- The tail of a wooden toy horse. It should look like hair streaming behind a moving horse.
- It stands in the middle plane, on a plate that is 2.5 mm thick and 15 mm long and rises 30° towards the head.
- Datum: the middle of that plate's top face. A slot of 4.9 × 2.4 mm is centred there, its long side along the slope.
- Room: up to 110 mm behind the datum, and no higher than 30 mm above it.
- It carries only itself, and is not a handle. It will be knocked in storage trays.
- Children from 8 build it, without glue; avoid a needle-sharp end.
- Yearly need: 20,000.

A free outline in one plane is laser work, and 2.5 mm plywood fits the 2.4 mm slot with a light press. Sheet varies by more than this 0.1 mm, so the slot's width is set for each batch with a slot gauge.

The root is 13 mm long and sits on the sloping plate, so the tail cannot rock forwards or back. From its middle a 10 mm tab goes 2.5 mm down, flush with the plate's underside. It is 0.1 mm tight in thickness, and in length too once the slot is 9.9 mm long; 0.4 mm chamfers lead it in.

Sideways a 5 mm tab, which the slot of 4.9 mm would take, is too weak for the trays. A push of 0.8 N at the tip, the weight of one 80 g horse, twists the tab with 0.8 × 82 = 66 N·mm, which at 5 mm gives 66 / (0.246 × 5 × 2.5²) = 8.6 MPa; basswood shears at about 7 MPa. At 10 mm the stress is 66 / (0.282 × 10 × 2.5²) = 3.7 MPa; harder knocks are still to be tried.

The plate's designer is asked to lengthen the slot to 9.9 mm, as the tab doesn't enter one of 4.9 mm. That leaves (15 − 9.9) / 2 = 2.55 mm of the plate at each end of the slot.

The outline rises 15 mm above the datum, then falls away to a tip 85 mm behind it. Steps along both edges suggest strands of hair. The far tip is rounded to 0.4 mm.

The lowest strand ends in a plain step, with no slit above it. If it stood free for 10 mm, 1 mm wide at its end and 1.9 mm at its root, about 6 N on its end would snap it. It would bend only about 0.4 mm by then, and so take up 6 × 0.4 / 2 = 1.2 N·mm; a horse of 0.8 N brings that in a fall of 1.2 / 0.8 = 1.5 mm. The far tip is the slimmest part that remains, and the trial with harder knocks must take it in too.

CAD program (build123d, mm):

```python
"""Tail, drawn flat: x runs towards the head and y up.

The brief's datum lies at RUMP, not at the origin; the horse's middle plane is at z = T / 2.
"""

from math import cos, radians, sin
from build123d import *

T = 2.5  # basswood model plywood
LEAD_IN = 0.4  # chamfer on the tab
TIP_R = 0.4  # blunts the far tip
TAIL_OUTLINE = [  # from the front of its root round to the back
    [(-73, 121.3), (-77.5, 125), (-85, 127.2), (-95, 128), (-102, 126.5), (-108.2, 124)], [(-106.3, 121.8)],
    [(-110.5, 119.5), (-115.5, 118.6), (-120, 118.3), (-127, 115.3), (-133.5, 111.6), (-138.8, 110.8)], [(-136, 108.4)],
    [(-141.3, 105), (-146, 103.1), (-149.7, 102.4)], [(-150.5, 100.2)], [(-154, 98), (-158.3, 94.7)],
    [(-153.5, 95.6), (-146, 99), (-140.5, 100.9), (-134.5, 102.7)], [(-132.5, 98.8)],  # a step, as a slit here would leave a sliver
    [(-127.5, 100.3), (-119, 104), (-108.5, 107), (-100.5, 110.7)], [(-97.4, 109.7)],
    [(-94.7, 115.7), (-90.5, 118.1), (-86.5, 118.3), (-82, 115.6)],
]
RUMP = (-72.5, 113.2)  # the datum: middle of the sloping plate's top face
RUMP_SLOPE = 30
TAIL_ROOT = 13
TAIL_TAB = 10  # at half this length, a sideways push at the tip would shear it


def polar(centre, r, angle):
    return (centre[0] + r * cos(radians(angle)), centre[1] + r * sin(radians(angle)))


def profile(runs):
    """A face bounded by runs, each of which starts where the one before ended."""
    with BuildSketch() as sketch:
        with BuildLine():
            end = []
            for run in runs:
                points = end + run
                if len(points) > 2:
                    Spline(*points)
                else:
                    Line(*points)
                end = points[-1:]
        make_face()
    return sketch.sketch


def tabs(width, reach):
    """A strip along y whose ends are tabs with a lead-in."""
    with BuildSketch() as strip:
        Rectangle(width, 2 * reach)
        chamfer(strip.vertices(), LEAD_IN)
    return strip.sketch


front, back = polar(RUMP, TAIL_ROOT / 2, RUMP_SLOPE), polar(RUMP, -TAIL_ROOT / 2, RUMP_SLOPE)
first, *middle, last = TAIL_OUTLINE
with BuildPart() as tail:
    with BuildSketch() as outline:
        add(profile([[front, *first], *middle, [*last, back], [front]]))
        fillet(outline.vertices().sort_by(Axis.X)[0], TIP_R)
        with Locations(Location(RUMP, RUMP_SLOPE)):
            add(tabs(TAIL_TAB, T))
    extrude(amount=T)

result = tail.part
```
